- Holds the moving end of a cable harness on the carriage of a slide loader.
- Datum: middle of the bracket's seat in the carriage plate's rear edge, at the plate's underside. y points rearward, z up.
- Plate edge: a flat face at y 0, 27 wide, with two M3 threads at x ±8, z 4.
- Harness: runs along x at y 17, z 74.2. Its clip is 10 wide, stands 5.2 below the harness's axis, and has an M3 screw and nut 9 behind it.
- Other clips on the base pass behind: below z 10, stay in front of y 10.
- Load: the loop's own pull is small; allow 10 N in any direction from a hand.
- The carriage moves up to 100 mm/s, indoors.
- Quantity: 25 a year.

The clip needs a level seat at z 69 and the plate offers an upright edge, so one fold does the job. I cut the bracket by laser from 2 mm DC01 steel and fold it once: 26 mm wide, 68.5 mm high, with a 30 mm shelf.

A 10 N pull towards the rear bends the upright where the two screw holes weaken it. There 19.2 mm of width remain, 70 mm below the harness's axis, so 10 x 70 / (19.2 x 2² / 6) = 55 MPa, well below the steel's yield. The top moves by about 0.3 mm. The same bracket in aluminium would move three times as far.

The upright lies flat against the plate's edge and is only 2 mm thick, so it passes well in front of the base's clips. The clip's hole is 26 mm out, which leaves 2.3 mm of metal to the shelf's edge. Powder coat protects the steel.

The model, in build123d:

```python
"""Harness bracket."""

from build123d import *

RIGHT, REAR, UP = Vector(1, 0, 0), Vector(0, 1, 0), Vector(0, 0, 1)
FRONT = -REAR
CUT = Mode.SUBTRACT


def mid(width, centre=0):
    return centre - width / 2, centre + width / 2


def grid(xs, ys, zs):
    """Every point with one of these x, y and z."""
    xs, ys, zs = (v if isinstance(v, (tuple, list)) else [v] for v in (xs, ys, zs))
    return [Vector(x, y, z) for x in xs for y in ys for z in zs]


def toward(point, way, x_way=None):
    """A place whose z points this way."""
    return Plane(point, x_dir=x_way or (REAR if abs(way.X) > 0.5 else RIGHT), z_dir=way).location


CLEAR = {2: 2.4, 2.5: 2.9, 3: 3.4, 4: 4.5, 5: 5.5, 6: 6.6, 8: 9}
MGN12H = dict(w=12, h=8, sunk=4.5, block=(27, 45.4, 13), holes=(20, 20, 3.5), pitch=25)
RAIL_Z = 7
HARNESS_Y = 206
CLIP_OFF = 9
CARRIAGE_AT = Vector(235, 35, RAIL_Z + MGN12H["block"][2])
PLATE_Y = (-17, 158)
PLATE_T = 8
TOWER_AT, TOWER = CARRIAGE_AT + Vector(3, PLATE_Y[1] - 4, 0), (26, 30, 69)  # the harness bracket stands in a notch, clear of the base's clips
TOWER_T = 2
TOWER_FIX, TOWER_CLIP = grid(mid(16), 0, PLATE_T / 2), Vector(0, HARNESS_Y - TOWER_AT.Y, TOWER[2])


def across(axis, level):
    """The sketch plane across an axis: its points are (y, z), (x, z) or (x, y)."""
    return {"x": Plane.YZ.offset(level), "y": Plane.XZ.offset(-level), "z": Plane.XY.offset(level)}[axis]


def pull(sketch, axis, span, mode):
    extrude(sketch.sketch, span[1] - span[0], dir={"x": RIGHT, "y": REAR, "z": UP}[axis], mode=mode)


def outline(corners):
    """A face through corners (u, v) or (u, v, radius)."""
    with BuildSketch() as sketch:
        Polygon(*[c[:2] for c in corners], align=None)
        for u, v, *radius in corners:
            if radius and radius[0]:
                fillet(sketch.vertices().sort_by_distance((u, v, 0))[0], radius[0])
    return sketch.sketch


def prism(axis, span, corners, mode=Mode.ADD):
    shape = outline(corners)
    with BuildSketch(across(axis, span[0])) as sketch:
        add(shape)
    pull(sketch, axis, span, mode)


def folded(axis, span, path, t):
    """Sheet along a path, its thickness to the left, bent to an inside radius of one thickness."""
    path = [Vector(*p) for p in path]
    runs = [(b - a).normalized() for a, b in zip(path, path[1:])]
    near, far = [], []
    for p, a, b in zip(path, runs[:1] + runs, runs + runs[-1:]):
        q, turn = p + UP.cross(a + b) * (t / (1 + a.dot(b))), round(a.cross(b).Z, 6)
        near.append((p.X, p.Y, turn and (2 * t if turn > 0 else t)))
        far.append((q.X, q.Y, turn and (t if turn > 0 else 2 * t)))
    prism(axis, span, near + far[::-1])


def drill(points, way, d, depth):
    """Holes into the face that looks this way."""
    with Locations(*[toward(p, way) for p in points]):
        Cylinder(d / 2, depth, align=(Align.CENTER, Align.CENTER, Align.MAX), mode=CUT)


width, reach, height = TOWER
with BuildPart() as part:
    folded("x", mid(width), [(reach, height), (0, height), (0, 0.5)], TOWER_T)
    drill(TOWER_FIX, FRONT, CLEAR[3], TOWER_T)
    drill([TOWER_CLIP + REAR * CLIP_OFF], UP, CLEAR[3], TOWER_T)

result = part.part
```
